We wind a ten-pole servo motor with twelve coils, one round each tooth, and need the sheet that its stator is stacked from.

The stack is 38 mm long and is shrunk into an aluminium housing of Ø75 bore, with 0.1 mm of interference. A Ø3 dowel at the top of the housing reaches 1.5 mm into the stack and must key it. The rotor is Ø44.

Each coil is 44 turns of 0.75 mm wire, laid by a needle that works in a 1.6 mm lane; paper 0.25 thick lines the slots. The sheets must be joined into one block before winding, with nothing standing proud of the outside. Top speed is 4500 rpm, which is 375 Hz in the iron.

Volume is 1,520,000 sheets a year.

At a million and a half sheets a year this is work for a progressive die. I take 0.5 mm M400-50A, which keeps eddy losses acceptable at 375 Hz without the price of thinner sheet.

The bore is Ø45, for a 0.5 mm gap to the rotor. Teeth are 6 mm wide with parallel sides, so the flux density stays even along them. Each slot has about 93 mm² and holds 88 wires of 0.442 mm², a 42% fill, which leaves room for the paper and the needle's lane. The slot mouth is 2.5 mm wide, so the needle passes.

The outside is Ø75.1. Four small round notches take weld seams below the surface. A notch 3.1 wide and 2 deep takes the dowel. All five lie behind teeth, where the iron is deepest, rather than behind slots, where the ring is only 3 to 3.5 mm.

The model, in build123d:

```python
"""Stator lamination."""

import math
from build123d import *

KEY_NOTCH = (3.1, 2)
SHEET = 0.5
TEETH = 12
STATOR_D, AIR_BORE, TOOTH_W, TIP_BACK, SLOT_FLOOR, SLOT_MOUTH = 75.1, 45, 6, 23.6, 34, 2.5  # shrunk into the housing
WELD_NOTCH, WELD_ANGLE = 1, 30
tan = lambda degrees: math.tan(math.radians(degrees))
polar = lambda r, degrees: (r * math.cos(math.radians(degrees)), r * math.sin(math.radians(degrees)))
CUT = Mode.SUBTRACT
HALF_SLOT = 180 / TEETH
slot_middle = lambda r, gap=0: r * tan(HALF_SLOT) - gap / math.cos(math.radians(HALF_SLOT))
slot_floor = lambda v, inset=0: (SLOT_FLOOR - inset - polar(v, HALF_SLOT)[1]) / polar(1, HALF_SLOT)[0]


def both_sides(side):
    """Corners along the tooth on +x, and their mirror images along the next tooth."""
    c, s = polar(1, 2 * HALF_SLOT)
    return [*side, *[(x * c + y * s, x * s - y * c, *more) for x, y, *more in side[::-1]]]


def slot_corners():
    """One winding slot: x, y and radius of each corner."""
    mouth = [(r, slot_middle(r, SLOT_MOUTH / 2), 0) for r in (AIR_BORE / 2 - 2, TIP_BACK)]
    return both_sides([*mouth, (TIP_BACK, TOOTH_W / 2, 0.3), (slot_floor(TOOTH_W / 2), TOOTH_W / 2, 0.3)])


with BuildPart() as lamination:
    with BuildSketch():
        Circle(STATOR_D / 2)
        Circle(AIR_BORE / 2, mode=CUT)
        with PolarLocations(0, TEETH):
            Polygon(*[p[:2] for p in slot_corners()], align=None, mode=CUT)
        with PolarLocations(STATOR_D / 2, TEETH // 3, WELD_ANGLE):
            Circle(WELD_NOTCH, mode=CUT)
        with Locations((0, STATOR_D / 2)):
            Rectangle(KEY_NOTCH[0], 2 * KEY_NOTCH[1], mode=CUT)
    extrude(amount=SHEET)

result = lamination.part
```
